- Covers one small infrared part, an emitter or a receiver of about 3 mm, in the back of a toy robot. It must pass infrared and hide what is behind.
- Datum: front face of the circuit board, at the infrared part's centre.
- The shell's inner face is 8 mm in front of the board and its outer face 10, with an opening of 8.3 x 7.3 and 2 mm corners.
- The board is screwed toward the shell, and its face is free round the infrared part.
- On one side a 1.3 mm light barrier stands with its middle 6.5 mm away. On the other, a 4.6 mm post is centred 8.5 mm away.
- A child must not be able to push it in or pick it out.
- Fingers, dust, toy drop tests.
- Quantity: 40,000 a year.

The 8 mm between board and shell can hold the window by itself. It is a cup whose skirt fills that space, so the board clamps it against the shell and no glue or clip is needed.

The skirt is 11 x 10 mm at the shell, 1.5 mm wider than the window's face on every side, so the cup can't be pulled out. From there an 8 x 7 mm face stands 2 mm forward, flush with the outside, with 0.15 mm of play round it. At the board the skirt is 11.2 mm wide, which still clears the barrier and the post.

The hollow is 6 x 5 mm at its end and opens by 1 degree toward the board, so it draws off its core and leaves room for a 3 mm part. The optical face is 1.4 mm thick. Dark polycarbonate passes infrared, looks almost black and stands knocks.

CAD program (build123d, mm):

```python
"""Sensor window. A dark cup that passes infrared, over the emitter or the receiver; the board clamps its skirt."""

import math
from build123d import *

THIN_WALL = 2.0  # of the shell, which the window's face passes through
DRAFT = 1.0  # degrees
RIB_DRAFT = 0.6  # degrees, on the skirt's outside
SENSOR_WINDOW = (8, 7)
SENSOR_STAND = 8


def slope(degrees):
    return math.tan(math.radians(degrees))


class Slab(BasePartObject):
    """A rib, pad or pocket along Z: w x h with round corners at z0, and larger by the draft toward z1."""

    def __init__(self, w, h, z0, z1, corner=0, draft=RIB_DRAFT, mode=Mode.ADD):
        ends = []
        for z, more in ((z0, 0), (z1, abs(z1 - z0) * slope(draft))):
            face = Face.make_rect(w + 2 * more, h + 2 * more, Plane.XY.offset(z))
            ends.append((face.fillet_2d(corner + more, face.vertices()) if corner else face).outer_wire())
        super().__init__(Solid.make_loft(ends, ruled=True), mode=mode)


wide, high = SENSOR_WINDOW
with BuildPart() as window:
    Slab(wide + 3, high + 3, SENSOR_STAND, 0, 2.5)
    Slab(wide, high, SENSOR_STAND, SENSOR_STAND + THIN_WALL, 1.9, -DRAFT)
    Slab(wide - 2, high - 2, SENSOR_STAND + 0.6, 0, 0.8, DRAFT, mode=Mode.SUBTRACT)

result = window.part
```
